- What it does: forms the lower point of the left wing tip. If the aircraft drops that wing on landing, this touches the grass first and spares the wing.
- Datum: x from the centreline (left is minus), station s behind the nose, z from the chord plane. The ground lies at z −180, and the feet stand at x ±180.
- Joins the winglet above it at z −6 with glue. The section there is a streamlined one from s 422 to 528, 8 mm thick, its middle at x −626.5.
- The winglet has a slot, 11.2 × 2.8 mm, at x −627.4, s 479, open downward and at least 15 mm deep.
- Load: up to 20 N at 30° from vertical, as for a leg in a 3 g landing with drift.
- Wet grass, stones, knocks in the car. 100 a year.

This piece is there to be hit, so I choose PETG, which bends before it cracks. It is filament-printed upside down, with supports under the wide top face round the tenon.

It reaches 39 mm below the joint, to z −45. From the foot at x −180 the tip then meets the ground at about 17° of roll (135 mm over 440 mm).

The blade rakes forward as it goes down. Its chord shrinks from 106 mm to 11 mm and its thickness from 8 mm to 2 mm, so it ends in a point. The sideways part of the load, 10 N on a 39 mm lever, gives 0.39 N m at the joint, where the section is widest.

A tenon, 11 × 2.6 mm and 9 mm high, fits the winglet's slot with 0.1 mm of glue all round. It sets the fin in line and backs up the glued face.

CAD program (build123d, mm):

```python
"""Left fin."""

import math
from bisect import bisect
from functools import cache
from build123d import *

TRAILING = 0.9  # thickness of the trailing edge, two beads
BLADE = [
    (-45, 623.5, 391, 402, 2),
    (-36, 624.3, 396, 427, 4.5),
    (-20, 625.6, 409.5, 474, 6.5),
    (-6, 626.5, 422, 528, 8),
    (2, 627, 429, 539, 8.5),
    (12, 629.7, 438, 540.3, 9),
    (25, 637, 448.5, 542.5, 9.5),
    (45, 654.3, 472, 548, 8.5),
    (70, 678.3, 504.5, 556, 6),
    (84, 691.8, 521.5, 560, 4),
    (88, 695.7, 531.5, 557.5, 2.6),
]
FIN_SEAM, FIN_TENON = -6, (627.4, 479, 11, 2.6)  # tenon: x, station, length, thickness
TENON_H = 9
ADD = Mode.ADD
CUT = Mode.SUBTRACT


def faired(rows, at):
    """The row at a place between the given rows, on a fair curve through them."""
    keys = [row[0] for row in rows]
    k = min(max(bisect(keys, at) - 1, 0), len(rows) - 2)

    def slope(i, c):
        a, b = max(i - 1, 0), min(i + 1, len(rows) - 1)
        if i in (a, b):
            return (rows[b][c] - rows[a][c]) / (keys[b] - keys[a])
        before, after = keys[i] - keys[a], keys[b] - keys[i]
        return ((rows[i][c] - rows[a][c]) / before * after + (rows[b][c] - rows[i][c]) / after * before) / (before + after)

    h = keys[k + 1] - keys[k]
    t = (at - keys[k]) / h
    return [(1 + 2 * t) * (1 - t) ** 2 * rows[k][c] + t * t * (3 - 2 * t) * rows[k + 1][c] + h * t * (1 - t) * ((1 - t) * slope(k, c) - t * slope(k + 1, c)) for c in range(1, len(rows[0]))]


def thickness_form(u):
    """Half thickness along the chord, 1 at its greatest."""
    return math.sqrt(u) * (1 - u) * math.sqrt(27) / 2


def spread(count):
    """Fractions of the chord, close together at the nose."""
    return [(k / count) ** 2 for k in range(count + 1)]


def closed_section(points):
    """One curve from the trailing edge round the nose and back, closed by the blunt edge."""
    return Wire([Edge.make_spline(points, parameters=list(range(len(points)))), Edge.make_line(points[-1], points[0])])


@cache
def blade(z0, z1, depth=0):
    """Winglet and fin between two heights, or the room inside them."""
    sections = []
    for k in range(15):
        z = z0 + (z1 - z0) * k / 14
        x, lead, trail, thick = faired(BLADE, z)
        lead, trail, half = lead + 4.5 * depth, trail - 20 * depth, thick / 2 - 1.6 * depth
        flank = [(half * thickness_form(u) + (TRAILING + depth) / 2 * u, lead + (trail - lead) * u) for u in spread(7)]
        points = [(x + w, -s, z) for w, s in flank[::-1]] + [(x - w, -s, z) for w, s in flank[1:]]
        sections.append(closed_section(points))
    return Solid.make_loft(sections)


def about(middle, size):
    return middle - size / 2, middle + size / 2


def block(x, y, z, mode=ADD, frame=Location()):
    """A box between the given ranges."""
    with Locations(frame * Pos(sum(x) / 2, sum(y) / 2, sum(z) / 2)):
        Box(abs(x[1] - x[0]), abs(y[1] - y[0]), abs(z[1] - z[0]), mode=mode)


def fin_tenon(top, grow=0):
    x, s, length, thick = FIN_TENON
    block(about(x, thick + grow), about(-s, length + grow), (FIN_SEAM - 1, top), CUT if grow else ADD)


@cache
def make_right_fin():
    with BuildPart() as fin:
        add(blade(BLADE[0][0], FIN_SEAM))
        fin_tenon(FIN_SEAM + TENON_H)
    return fin.part


part = make_right_fin()

with BuildPart() as left:
    add(mirror(part, about=Plane.YZ, mode=Mode.PRIVATE))

result = left.part
```
